This part closes the back of a servo motor's stator and holds the rear bearing. Measure rearward from its joint with the stack.

- Stack: 86 mm square with corner channels, walls 29 mm from the axis; end bore 81 mm, 4.5 mm deep. Coil ends reach 3.5 mm behind the joint, between radii 25 and 38.5 mm.
- Bearing: 35 mm outside, 11 mm wide, rear face at 15 mm. It locates the rotor both ways: 60 N radial, 70 N steady thrust rearward. The shaft runs on to the rear, with a circlip 21.5 mm across just behind the bearing.
- Next housing: joint at 16 mm, recess 80 mm across and 1.6 mm deep. Its four M4 screws come from behind on a 71.6 mm circle at 45 degrees.
- Four M4 screws come through the stack at (-24, 38), (38, 24), (24, -38) and (-38, -24), seen from the stack, x to the right and y up from the axis.
- Three motor leads and their 12 × 5.4 mm plug pass to the rear, 33.8 mm above the axis.

Indoors, warm. We need 3000 a year.

A deep, thin-walled cup with a bearing hub in the middle suits die casting in A380 at 3000 a year. The coil ends lie in the ring between hub and wall. The floor is 2.6 mm thick, and four ribs tie the hub to it.

The 80.9 mm spigot, the bearing seat and the circlip groove are turned in one chucking, so the bearing runs true to the stator. The seat is 34.99 mm, a light press. A shoulder with a 28 mm hole takes the rearward thrust. In front of the bearing a circlip groove of 37 mm stops it coming forward; the hub wall still leaves about 2.3 mm outside the groove.

The stack's screws thread into the lobes, which are 16 mm deep. The rear screws get bosses standing 8 mm above the floor, because the floor alone is too thin for an M4 thread. The window is about 15 × 7 mm, so the plug passes whole. The four idle lobes are cored out to save metal.

The part in FreeCAD (millimetres):

```python
"""Rear shield.

z = 0 is the joint with the stack and z points forward, so distances rearward are negative; y is up.
The X_ stations count from the motor's mounting face. The brake flange is the next housing to the rear.
"""

import math

import FreeCAD as App
import Part
from FreeCAD import Vector

FRAME = 86  # NEMA 34
LOBE = 29  # from the axis to the walls of the corner channels
LOBE_R, CHANNEL_R = 4.5, 6
SCREW_ALONG, SCREW_OUT = 24, 38  # a long screw in its lobe
DRAFT = 1
CORE_DRAFT = 2.5
PIN_DRAFT = 3
STOCK = 0.5
ROOT_R = 0.8
LEAD_IN = 0.4
SLIP = 0.05
FRONT_L = 19
REAR_L = 16
SHEET, TOOTHED, RINGS = 0.5, 160, 9  # lamination thickness
ACTIVE_L = TOOTHED * SHEET
X_STACK = -FRONT_L
X_TEETH = X_STACK - RINGS * SHEET
X_TEETH_END = X_TEETH - ACTIVE_L
X_REAR = X_TEETH_END - RINGS * SHEET
X_BRAKE_FLANGE = X_REAR - REAR_L
FLOOR, RIB = 2.6, 2
RING_BORE, SPIGOT_L, ROOM_D = 81, 3, 78
HUB_WALL, RIB_H = 3.2, 8
CORED_D, CORED_L = 5, 11  # lightening holes in the idle lobes
LEAD_HOLE, LEAD_HOLE_L = 3.2, 7.5  # cored ahead of the tap drill
M4 = (4, 0.7)
REAR_BEARING = (15, 35, 11, 21.4)
BEARING_FIT = 0.01  # k5 on the shaft, H7 in the front shield, M7 in the rear one
X_REAR_BEARING = X_BRAKE_FLANGE + 1
BORE_CLIP = dict(groove=37, t=1.5, lug=5.4, back=3.4, hole=2.5, gap=6.8)  # DIN 472
CLIP_PLAY = 0.1
REAR_PILOT_D, REAR_PILOT_L = 80, 1.6
REAR_HUB_END, REAR_HOLE = 0.5, 28
FLANGE_SCREW_R, BOSS_D, REAR_BOSS_L = 35.8, 8, 8
LEAD_Y = 33.8
LEAD_WINDOW = (15, 7, 2.5)
TIE_SCREWS = [(-SCREW_ALONG, SCREW_OUT), (SCREW_OUT, SCREW_ALONG), (SCREW_ALONG, -SCREW_OUT), (-SCREW_OUT, -SCREW_ALONG)]
COVER_SCREWS = [(-x, y) for x, y in TIE_SCREWS]
AXIS = Vector(0, 0, 1)


def slope(degrees):
    return math.tan(math.radians(degrees))


def polar(radius, angle):
    return radius * math.cos(math.radians(angle)), radius * math.sin(math.radians(angle))


def circle_of(radius, count, start=0):
    return [polar(radius, start + 360 * k / count) for k in range(count)]


FLANGE_SCREWS = circle_of(FLANGE_SCREW_R, 4, 45)


def outline(corners):
    """A closed wire through the corners (point, radius); a radius of 0 leaves the corner sharp."""
    bends = []
    for k, (point, radius) in enumerate(corners):
        if not radius:
            bends.append((point, None, point))
            continue
        back = (corners[k - 1][0] - point).normalize()
        ahead = (corners[(k + 1) % len(corners)][0] - point).normalize()
        half = back.getAngle(ahead) / 2
        reach = radius / math.tan(half)
        middle = point + (back + ahead).normalize() * (radius / math.sin(half) - radius)
        bends.append((point + back * reach, middle, point + ahead * reach))
    edges = []
    for k, (start, middle, end) in enumerate(bends):
        edges.append(Part.LineSegment(bends[k - 1][2], start).toShape())
        if middle is not None:
            edges.append(Part.Arc(start, middle, end).toShape())
    return Part.Wire(edges)


def revolved(*points):
    """A half section (radius, z) revolved about z; a third number rounds that corner."""
    corners = [(Vector(point[0], 0, point[1]), point[2] if len(point) == 3 else 0) for point in points]
    return Part.Face(outline(corners)).revolve(Vector(0, 0, 0), AXIS, 360)


def frame_section(inset, z):
    """The square section with a channel at each corner, for the mounting bolts' key."""
    side, wall = FRAME / 2 - inset, LOBE - inset
    quarter = [(side, wall, LOBE_R - inset), (wall, wall, CHANNEL_R + inset), (wall, side, LOBE_R - inset)]
    corners = list(quarter)
    corners += [(-y, x, r) for x, y, r in quarter]
    corners += [(-x, -y, r) for x, y, r in quarter]
    corners += [(y, -x, r) for x, y, r in quarter]
    return outline([(Vector(x, y, z), r) for x, y, r in corners])


def window_section(inset, z):
    x, y, r = LEAD_WINDOW[0] / 2 - inset, LEAD_WINDOW[1] / 2 - inset, LEAD_WINDOW[2] - inset
    return outline([(Vector(i * x, LEAD_Y + j * y, z), r) for i, j in ((1, -1), (1, 1), (-1, 1), (-1, -1))])


def drafted(section, length, angle, z=0):
    """The section drawn from z rearward, narrowing as it goes."""
    return Part.makeLoft([section(0, z), section(length * slope(angle), z - length)], True, True)


def core_pin(d, length, angle=PIN_DRAFT):
    """A cored hole from z = 0 downward."""
    return Part.makeCone(d / 2 - length * slope(angle), d / 2, length, Vector(0, 0, -length))


def thread_leads(length):
    """Cored leads for an M4 thread, from both faces of a casting that is finished from z = 0 to -length."""
    pin = core_pin(LEAD_HOLE, LEAD_HOLE_L, CORE_DRAFT)
    return [pin.translated(Vector(0, 0, STOCK)),
            pin.rotated(Vector(0, 0, 0), Vector(1, 0, 0), 180).translated(Vector(0, 0, -length - STOCK))]


def around(shape, start=0):
    """Four copies of the shape about z."""
    return [shape.rotated(Vector(0, 0, 0), AXIS, start + 90 * k) for k in range(4)]


def boss_section(r, end, z):
    a, b = Vector(FLANGE_SCREW_R, r, z), Vector(FLANGE_SCREW_R, -r, z)
    c, d = Vector(end, -r, z), Vector(end, r, z)
    return Part.Wire([
        Part.Arc(a, Vector(FLANGE_SCREW_R - r, 0, z), b).toShape(),
        Part.LineSegment(b, c).toShape(),
        Part.LineSegment(c, d).toShape(),
        Part.LineSegment(d, a).toShape(),
    ])


def flange_bosses(d, top, floor):
    """Four bosses for the brake flange's screws, run into the wall."""
    depth, end = top - floor + STOCK, ROOM_D / 2 + STOCK
    spread = depth * slope(CORE_DRAFT)
    boss = Part.makeLoft([boss_section(d / 2, end, top), boss_section(d / 2 + spread, end + spread, top - depth)], True, True)
    return around(boss, 45)


def ribs(z, height, inner, outer, start=0):
    """Four drafted radial ribs that stand on z."""
    top = RIB / 2
    foot = top + height * slope(CORE_DRAFT)
    section = Part.makePolygon([
        Vector(inner, -foot, z),
        Vector(inner, foot, z),
        Vector(inner, top, z + height),
        Vector(inner, -top, z + height),
        Vector(inner, -foot, z),
    ])
    return around(Part.Face(section).extrude(Vector(outer - inner, 0, 0)), start)


def lead_window(z, length):
    """The way of the three phase leads and their plug through a floor, cored from the front."""
    return drafted(window_section, length, PIN_DRAFT, z)


def touches(edge, shape):
    middle = edge.valueAt((edge.FirstParameter + edge.LastParameter) / 2)
    return Part.Vertex(middle).distToShape(shape)[0] < 1e-4


REAR_END = -REAR_L - REAR_PILOT_L
REAR_SEAT = X_REAR_BEARING - X_REAR
REAR_GROOVE = REAR_SEAT + REAR_BEARING[2]


def rear_shield_casting():
    room, floor, lean = ROOM_D / 2, REAR_END + FLOOR, slope(CORE_DRAFT)
    hub, cored = REAR_BEARING[1] / 2 + HUB_WALL, REAR_BEARING[1] / 2 - 0.3
    casting = drafted(frame_section, REAR_L + 2 * STOCK, DRAFT, STOCK)
    casting = casting.fuse(Part.makeCylinder(RING_BORE / 2 + STOCK, SPIGOT_L))
    casting = casting.fuse(Part.makeCylinder(REAR_PILOT_D / 2 + STOCK, REAR_PILOT_L + STOCK, Vector(0, 0, REAR_END - STOCK)))
    casting = casting.cut(revolved(
        (0, SPIGOT_L), (room, SPIGOT_L), (room - (SPIGOT_L - floor) * lean, floor, 1), (hub + 0.7, floor, 2), (hub, REAR_HUB_END),
        (cored, REAR_HUB_END), (cored - 0.5, REAR_SEAT + STOCK, STOCK), (REAR_HOLE / 2 - STOCK, REAR_SEAT + STOCK),
        (REAR_HOLE / 2 - STOCK - 0.3, REAR_END - STOCK), (0, REAR_END - STOCK)))  # room for the coil ends, round the bearing hub

    inside = ribs(floor - STOCK, RIB_H - 1, hub - 1, FLANGE_SCREW_R, 45) + flange_bosses(BOSS_D - 1, floor + REAR_BOSS_L, floor)
    inside = inside[0].multiFuse(inside[1:])
    joined = casting.fuse(inside)
    # the roots, where the ribs and bosses meet the floor, the wall and the hub
    roots = [e for e in joined.Edges if touches(e, casting) and touches(e, inside)]
    casting = joined.makeFillet(ROOT_R, roots)

    cores = [core_pin(LEAD_HOLE, LEAD_HOLE_L, CORE_DRAFT).translated(Vector(x, y, floor + REAR_BOSS_L)) for x, y in FLANGE_SCREWS]
    cores += [lead.translated(Vector(x, y, 0)) for x, y in TIE_SCREWS for lead in thread_leads(REAR_L)]
    cores.append(lead_window(floor + 1, FLOOR + STOCK + 1))
    cores += [core_pin(CORED_D, CORED_L + 2).translated(Vector(x, y, STOCK)) for x, y in COVER_SCREWS]
    for core in cores:
        casting = casting.cut(core)
    return casting


spigot, pilot, seat = (RING_BORE - 2 * SLIP) / 2, (REAR_PILOT_D - SLIP) / 2, (REAR_BEARING[1] - BEARING_FIT) / 2
shield = rear_shield_casting()
shield = shield.cut(revolved(
    (FRAME, 0), (spigot, 0), (spigot, SPIGOT_L - LEAD_IN), (spigot - LEAD_IN, SPIGOT_L), (FRAME, SPIGOT_L)))  # spigot
shield = shield.cut(revolved(
    (FRAME, -REAR_L), (pilot, -REAR_L), (pilot, REAR_END + LEAD_IN), (pilot - LEAD_IN, REAR_END), (0, REAR_END),
    (0, REAR_END - STOCK), (FRAME, REAR_END - STOCK)))  # pilot, and the face that the brake flange's bosses bear on
shield = shield.cut(revolved(
    (0, REAR_HUB_END), (seat + LEAD_IN, REAR_HUB_END), (seat, REAR_HUB_END - LEAD_IN), (seat, REAR_SEAT),
    (REAR_HOLE / 2, REAR_SEAT), (REAR_HOLE / 2, REAR_END), (0, REAR_END)))  # seat of the locating bearing
shield = shield.cut(Part.makeCylinder(BORE_CLIP["groove"] / 2, BORE_CLIP["t"] + CLIP_PLAY, Vector(0, 0, REAR_GROOVE)))
for x, y in TIE_SCREWS + FLANGE_SCREWS:
    shield = shield.cut(Part.makeCylinder(M4[0] / 2, SPIGOT_L - REAR_END + 2, Vector(x, y, REAR_END - 1)))

result = shield
Part.show(result)
```
